Each track frame of our 730 kg (laden) carrier is a pair of upright 4 mm plates with inner faces 110 mm apart, closed above by a cover whose underside is 236 mm from the ground. I need a stiffener between the plates, at two places in each frame.

At one place a 40 mm square cross member meets the inner plate from outside, between 142 and 182 mm up. With the machine on two diagonal wheels, it puts a bending moment of 0.63 kN m into that plate. The stiffener stands in line with the member's front wall.

Road wheels 156 mm across fill the space below. Their axles are 106 mm up, and the nearest is 76 mm from the stiffener's near face. Mud and water get in. We build 300 machines a year, so 1,200 of these.

The moment would dish a 4 mm plate with nothing behind it. A flat sheet across the gap ties it to the other plate, so this is a 110 mm wide blank, laser-cut from 2 mm S355, tumbled and welded in.

It reaches from the cover's underside at 236 mm down to 142 mm, so it backs the whole depth of the cross member's wall. It stops there because of the wheel: at that height the tread is 69 mm ahead of or behind its axle, which leaves 7 mm.

The two top corners are cut off by 6 mm, clear of the corners where plates and cover meet. The blank is symmetrical, so it fits either way round and in either frame.

The model, in CadQuery:

```python
"""Beam web, drawn lying flat: x runs across the frame from its middle, y is the height above the ground."""

import cadquery as cq

BEAM_IN = 55
BEAM_TOP = 238
COVER_T = 2
MEMBER_LOW = 142
WEB_LOW = MEMBER_LOW

low = WEB_LOW

half = [(BEAM_IN, low), (BEAM_IN, BEAM_TOP - COVER_T - 6), (BEAM_IN - 6, BEAM_TOP - COVER_T)]
web = (
    cq.Workplane("XY")
    .polyline(half + [(-y, z) for y, z in reversed(half)])
    .close()
    .extrude(COVER_T)
)

result = web
```
